- Top plate of a desktop router's vertical slide. It joins two guide rods, the lifting nut and the upper part of the spindle.
- Datum: midway between the rods; x to the right, y to the rear.
- Rods: 8 mm, at x ±26.5, y 0, ending flush with the upper face. Each has a 3.2 mm cross hole along x, 6 mm below its end.
- Spindle: 26 mm body, axis at y -29, put in from above. A separate cap presses it rearward with two M4 x 35 bolts at x ±22.
- Lifting nut: below the plate, axis at x -12, y 64; 14 mm spigot, 34 x 20 mm flange, M3 bolts 26 mm apart along x, their lock nuts on 9 mm washers on the upper face. Built-up tolerances may put the screw 1 mm off.
- Load: 130 N at the nut when the axis stalls.
- Made 20 times a year.

A stalled nut pulls 64 mm behind the rods, and that bends the plate: 130 x 64 = 8.3 N m. Across the rod seats, 76 - 2 x 7.8 = 60 mm of 12 mm plywood remains, and the stress is about 6 MPa. Plywood bears several times that, so a flat routed plate will do.

The spindle lies in a notch 26.2 mm wide whose rear is two sloping flanks. Pushed against both, a round body finds its own centre. Cross holes of 8.1 mm at x ±22 take barrel nuts for the cap's bolts, since threads in plywood's edge would strip.

The rods are pressed into 7.8 mm seats, and a screw from each side edge passes through the rod to pin it.

The nut's bore is 16.1 mm and its bolt holes 5.4 mm. The nut can therefore settle on its screw, up to 1 mm off, before it is tightened.

The model, in CadQuery:

```python
"""Fork plate."""

from math import cos, radians, tan
import cadquery as cq

PLY = 12
CORNER = 2.2  # inside corners of the notch, for a 4 mm cutter
ROUND = 3  # corners of the notch's mouth
PLAY = 0.1  # on each side of the spindle, and on the diameter of the spigot's and barrel nuts' holes
PILOT = 2.1
CLEAR_M3 = 3.4
CLEAR_M4 = 4.5
SINK = 6
BUSH_D = 16
Z_ROD_D = 8
Z_BUSH_D = 14
ROD_PRESS = 0.2
SMALL_LEAD_IN = 0.5
CRADLE = 3
NUT_HOLES = 26
NUT_SPIGOT = 14
NUT_FLOAT = 1  # the Z nut finds its screw within so much before it is bolted, whatever the plywood's thickness
X_ROD_Y = 235
CARRIAGE_WIDTH = 76
CARRIAGE_BACK = X_ROD_Y - BUSH_D / 2 + CRADLE
CARRIAGE_FACE = CARRIAGE_BACK - PLY
Z_ROD_X, Z_SCREW = 26.5, (-12, 266)
GUIDE_FACE = CARRIAGE_FACE - PLY
Z_ROD_Y = GUIDE_FACE + CRADLE - Z_BUSH_D / 2
CROSS_PILOT_DEPTH = 27
FORK_FRONT, FORK_REAR = 43.5, 82
TOOL_AHEAD = 29
SPINDLE_D = 26
CAP_BOLT_X = 22
BARREL_D = 8
BARREL_Y = -31
CAP_BOLT_DEPTH = 24
SIDES = (-1, 1)


def rod_seat(plate, points, diameter, lead_in):
    """A press fit with a lead-in."""
    hole = diameter - ROD_PRESS
    return (
        plate.faces("<Z").workplane(origin=(0, 0, 0))
        .pushPoints(points)
        .cskHole(hole, hole + 2 * lead_in, 90)
    )


def nut_seat(plate, nut, room=0):
    """The spigot's bore and the two bolt holes of a lead nut, with so much room all round."""
    x, y = nut
    eyes = [(x + side * NUT_HOLES / 2, y) for side in SIDES]
    plate = (
        plate.faces(">Z").workplane(origin=(0, 0, 0))
        .pushPoints([nut])
        .hole(NUT_SPIGOT + PLAY + 2 * room)
    )
    return (
        plate.faces(">Z").workplane(origin=(0, 0, 0))
        .pushPoints(eyes)
        .hole(CLEAR_M3 + 2 * room)
    )


ROD_EYES = [(side * Z_ROD_X, 0) for side in SIDES]


def fork_blank():
    """The spindle's body lies on the two sloping flanks of the notch."""
    half, apex = SPINDLE_D / 2 + PLAY, SPINDLE_D / 2 / cos(radians(30))
    right = [
        (half, apex - half * tan(radians(30)) - TOOL_AHEAD),
        (half, -FORK_FRONT),
        (CARRIAGE_WIDTH / 2, -FORK_FRONT),
        (CARRIAGE_WIDTH / 2, FORK_REAR),
    ]
    left = [(-x, y) for x, y in reversed(right)]
    inside = cq.selectors.BoxSelector((-half - 1, 1 - FORK_FRONT, 1), (half + 1, 0, PLY - 1))
    mouth = cq.selectors.BoxSelector((-half - 1, -FORK_FRONT - 1, 1), (half + 1, 1 - FORK_FRONT, PLY - 1))
    return (
        cq.Workplane("XY")
        .polyline([(0, apex - TOOL_AHEAD), *right, *left])
        .close()
        .extrude(PLY)
        .edges(inside).fillet(CORNER)
        .edges(mouth).fillet(ROUND)
        .edges("|Z and (<X or >X)").fillet(5)
    )


BARRELS = [(side * CAP_BOLT_X, BARREL_Y) for side in SIDES]


def z_rod_seats(plate):
    """The rods' press fits, each crossed by a screw from the plate's edge."""
    plate = rod_seat(plate, ROD_EYES, Z_ROD_D, SMALL_LEAD_IN)
    for edge in ("<X", ">X"):
        plate = (
            plate.faces(edge).workplane(origin=(0, 0, PLY / 2))
            .pushPoints([(0, 0)])
            .cskHole(CLEAR_M3, SINK, 90, CARRIAGE_WIDTH / 2 - Z_ROD_X)
        )
        plate = (
            plate.faces(edge).workplane(origin=(0, 0, PLY / 2))
            .pushPoints([(0, 0)])
            .hole(PILOT, CROSS_PILOT_DEPTH)
        )
    return plate


plate = z_rod_seats(fork_blank())
plate = nut_seat(plate, (Z_SCREW[0], Z_SCREW[1] - Z_ROD_Y), NUT_FLOAT)
plate = (
    plate.faces(">Z").workplane(origin=(0, 0, 0))
    .pushPoints(BARRELS)
    .hole(BARREL_D + PLAY)
)
plate = (
    plate.faces("<Y").workplane(origin=(0, 0, PLY / 2))
    .pushPoints([(x, 0) for x, _ in BARRELS])
    .hole(CLEAR_M4, CAP_BOLT_DEPTH)
)

result = plate
```
